The hub carries two folding blades behind a small drone's motor at 11,000 rpm: they swing open by spin, thrust presses them forward with 7 N in all, and with the motor stopped the air folds them 90° aft. From the shaft's axis, each blade pivots 9.5 mm out on an M2 × 14 screw with a 2.2 mm high lock nut; its root is 6 mm wide and 5 mm deep, rounded to 2.5 mm radius about the pin, and may keep a gate stub 1.4 mm wide and 0.6 mm proud on its inner end, and each 3.2 g blade has its centre of mass 43 mm from the axis. The spindle is 5 mm across with two flats 4 mm apart, has an 8 mm shoulder in front and takes a 10 mm washer and M5 nut behind, which leave up to 8.5 mm to clamp; outdoor use, 10,000 a year.

Spin rules this part: each blade pulls 0.0032 × 0.043 × 1152² = 183 N. I choose PA6-GF30, injection-moulded, for strength at low mass.

- **Forks.** The body is 27 mm long, 10.4 mm wide and 7.5 mm thick. Each slot is 6.3 mm wide and leaves two cheeks of about 2 mm. The pin bears on them at 183 / (2 × 2 × 2) = 23 MPa, and the section beside the hole carries 9 MPa. About 2.9 mm of material remains outside the pin.
- **Stops.** The slot's floor, on the forward side, stops the blade open against thrust. Its inner wall stops it folded. Both lie 0.05 to 0.15 mm off the root.
- **Stub groove.** A groove 2.4 mm wide runs down the wall, 0.6 mm deep, and across the floor, 0.65 mm deep, because the stub sweeps from one to the other as the blade folds. Its bottom lies 0.7 mm off the root.
- **Drive.** The bore has flats 4.06 mm apart, so torque does not rely on the nut's friction.

The model, in CadQuery:

```python
"""Hub. A fork for each blade; the fork's floor stops the blade open, its inner wall folded."""

import math

import cadquery as cq

PROP_SHAFT = 5
PROP_FLATS = 4
HUB_FRONT, HUB_BACK, HUB_HALF, HUB_W, PIVOT_X, PIVOT_D = -4.5, 3, 13.5, 10.4, 9.5, 2
ROOT_W = 6
ROOT_R = 2.5
ROOT_PLAY = 0.3
RELIEF_W, RELIEF_DEPTH = 2.4, 0.7  # a groove in each fork clears the stub of the gate on the blade's root


def prism(x, width, length, z0, z1, taper, corner=0):
    """A drafted prism with that outline at z0, which narrows toward z1."""
    outline = cq.Sketch().rect(width, length)
    if corner:
        outline = outline.vertices().fillet(corner).reset()
    return cq.Workplane("XY", origin=(x, 0, z0)).placeSketch(outline).extrude(z1 - z0, taper=taper)


hub = (
    cq.Workplane("XY", origin=(0, 0, (HUB_FRONT + HUB_BACK) / 2))
    .box(2 * HUB_HALF, HUB_W, HUB_BACK - HUB_FRONT)
    .edges("|Y and >Z")
    .fillet(HUB_BACK)
    .intersect(prism(0, 2 * HUB_HALF, HUB_W, HUB_FRONT, HUB_BACK, 0.6, 1))
)

for way in (1, -1):
    hub = hub.cut(prism(way * (PIVOT_X - ROOT_R + 4.9), 10, ROOT_W + ROOT_PLAY, -ROOT_R - 0.05, HUB_BACK + 1, -0.6))
    inner, outer = PIVOT_X - ROOT_R - RELIEF_DEPTH, PIVOT_X + RELIEF_W / 2
    hub = hub.cut(prism(way * (inner + outer) / 2, outer - inner, RELIEF_W, -ROOT_R - RELIEF_DEPTH, HUB_BACK + 1, -0.6))

shaft_r = PROP_SHAFT / 2 + 0.02
flat_y = PROP_FLATS / 2 + 0.03
flat_x = math.sqrt(shaft_r**2 - flat_y**2)
shaft_hole = (
    cq.Workplane("XY", origin=(0, 0, HUB_FRONT))
    .moveTo(flat_x, -flat_y)
    .threePointArc((shaft_r, 0), (flat_x, flat_y))
    .lineTo(-flat_x, flat_y)
    .threePointArc((-shaft_r, 0), (-flat_x, -flat_y))
    .close()
    .extrude(HUB_BACK - HUB_FRONT, taper=-0.6)
)

pivot_holes = (
    cq.Workplane("XZ")
    .pushPoints([(PIVOT_X, 0), (-PIVOT_X, 0)])
    .circle((PIVOT_D + 0.1) / 2)
    .extrude(HUB_W, both=True)
)

result = hub.cut(shaft_hole).cut(pivot_holes)
```
